A drone's battery bay needs a door that shuts in the packs, which straps hold in place, lets cooling air through (at least 4,000 mm2 of opening) and, folded down to level, serves as a table over which a 2.5 kg pack slides. Measure from the bay's middle, the deck's top and the front edges of the two side plates: the hinge axis lies 10 mm up and 7 mm out, and its 10 mm round aluminium knuckles reach from 98 to 121 mm each side of the middle. Shut, the door rests against the side plates' edges; open, its inner face must lie 17 mm above the deck, where its lower edge stops under a step in each side plate; below the step the plates are cut back 6 mm. It has to fit between posts 238 mm apart and below a hub 123 mm up, and leave a flat on its inner face for a 12 x 30 mm steel strike centred 106.5 mm from the middle and 85 mm up. The bay works in dust and damp; 240 doors are needed a year.

The door is a flat plate of 5083-H111, 232 x 104 x 3 mm, which leaves 3 mm to each post. This alloy welds well to the knuckles and stands damp. It is laser-cut, since at this volume a press tool wouldn't pay.

Eight slanted slots of 11 x 53 mm give 4,660 mm2 of air. They lie in two mirrored rows that end about 92 mm from the middle, so the strike keeps a whole strip of sheet. A field 88 x 64 mm round each row is milled 0.8 mm deep on the outer face. The inner face stays flat, so a pack meets no step beyond the slots.

The worst load is a pack's 25 N at the open door's outer edge. Across the slots, where part of the section is only 2.2 mm thick, that gives about 15 MPa if the whole width shares it, and twice that on one half, which the sheet still carries.

The hinge sets the thickness and the alloy. The open door hangs on its knuckles, each of which backs only 18 mm of sheet, and a pack 47 mm off the middle puts 72% of its weight on the nearer one. There 25 N x 0.72 x 90 mm on a section modulus of 18 x 3 x 3 / 6 = 27 mm3 gives 60 MPa, and 5083-H111 keeps its yield of 125 MPa beside a weld. A 2 mm plate of 5052 would see about 135 MPa, twice the 65 MPa or so at which that alloy yields beside a weld. The third millimetre lies on the outer face, so that the inner face keeps its place, and the knuckles' designer is asked for a flat 1 mm deep along each knuckle to make room for it.

The model, in build123d:

```python
"""Door, as it stands shut: y = 0 is its lower edge, 1 mm above the deck, and z = 0 its inner face."""

from build123d import *

SIGNS = (-1, 1)
DOOR_W = 232
DOOR_H = 104
DOOR_T = 3  # 5083-H111; each knuckle needs a flat 1 mm deep to suit
RECESS_W, RECESS_H, RECESS_X, RECESS_DEPTH, RECESS_R = 88, 64, 55, 0.8, 3.5
LOUVRE_W, LOUVRE_L, LOUVRE_TILT, LOUVRE_X, LOUVRE_PITCH, LOUVRE_COUNT = 11, 53, 12, 26, 18.5, 4


def louvres():
    """Two mirrored rows of slanted slots, about the panel's middle."""
    with BuildSketch() as slots:
        for s in SIGNS:
            with Locations([(s * (LOUVRE_X + k * LOUVRE_PITCH), DOOR_H / 2) for k in range(LOUVRE_COUNT)]):
                Rectangle(LOUVRE_W, LOUVRE_L, rotation=s * LOUVRE_TILT)
    return slots.sketch


def door_blank():
    slots = louvres()
    with BuildSketch() as blank:
        with Locations((0, DOOR_H / 2)):
            RectangleRounded(DOOR_W, DOOR_H, 1)
        add(slots, mode=Mode.SUBTRACT)
    return blank.sketch


with BuildPart() as door:
    extrude(door_blank(), DOOR_T)
    with BuildSketch(Plane.XY.offset(DOOR_T)):
        with Locations((-RECESS_X, DOOR_H / 2), (RECESS_X, DOOR_H / 2)):
            RectangleRounded(RECESS_W, RECESS_H, RECESS_R)
    extrude(amount=-RECESS_DEPTH, mode=Mode.SUBTRACT)

result = door.part
```
